Wanted: an end cap that keeps a wheel and a side brace on a toy robot's axle. The axle ends are round steel, 4 mm, knurled over the last 8 mm. Take the axle's tip as zero and measure inward. The wheel's hub ends at 8.5 mm. The brace's eye lies from 0 to 8 mm; its bore is about 6.7 mm at the outside and narrows by 0.6° a side. In one place the eye should grip the cap, in the other the cap turns in a slightly wider eye.

The cap must cover the steel, go on with one push and no tool beyond a press, and hold against 12 N outward if the robot is lifted by its brace. It is in plain sight. 400,000 a year.

One push and no second part means a press fit, and acetal is tough enough to stay stretched on steel and slippery enough to turn in the eye.

The hole is a hexagon, 3.92 mm across flats, on the round 4 mm axle. Only the six flats bite into the knurl, and the corners give way. A round hole of that size would need far more force to press on, and would be more likely to split. The hole is 8 mm deep, the full length of the knurl, and blind, so the tip is covered.

The shank tapers with the eye, from 6.64 to 6.8 mm, which gives an even grip where it is held. Beyond the lead-in, at least 1 mm of wall remains at the hexagon's corners. It ends 0.5 mm short of the wheel's hub, so the wheel turns freely.

A domed 9 mm head overlaps the eye and keeps the brace on, with 0.2 mm of play.

The model, in CadQuery:

```python
"""Retainer. z runs outward from the shank's inner end, so the axle's tip, the brief's zero, lies at z = 8."""

from math import radians, sqrt, tan
import cadquery as cq

RIB_DRAFT = 0.6
PLAY = 0.2
PRESS = 0.08
LEAD_IN = 0.4
HEX = 4
AXLE_END = 90
BRACE_IN = 82
RETAINER_D, RETAINER_SHANK = 9, 6.8


length = AXLE_END - BRACE_IN
tip = RETAINER_SHANK - 2 * (length - LEAD_IN) * tan(radians(RIB_DRAFT))
across = HEX - PRESS
corners = 2 * across / sqrt(3)
mouth_corners = 2 * (across + 2 * 0.3) / sqrt(3)

retainer = (
    cq.Workplane("XZ")
    .polyline([
        (0, 0),
        ((tip - 0.5) / 2, 0),
        (tip / 2, LEAD_IN),
        (RETAINER_SHANK / 2, length + PLAY),
        (RETAINER_D / 2, length + PLAY),
        (RETAINER_D / 2, length + 1.6),
        ((RETAINER_D - 2) / 2, length + 2.5),
        (3 / 2, length + 3),
        (0, length + 3),
    ])
    .close()
    .revolve(360, (0, 0), (0, 1))
)

socket = (
    cq.Workplane("XY", origin=(0, 0, LEAD_IN))
    .polygon(6, corners)
    .extrude(length - LEAD_IN)
)
lead_in = (
    cq.Workplane("XY")
    .polygon(6, mouth_corners)
    .workplane(offset=LEAD_IN)
    .polygon(6, corners)
    .loft(ruled=True)
)

result = retainer.cut(socket).cut(lead_in)
```
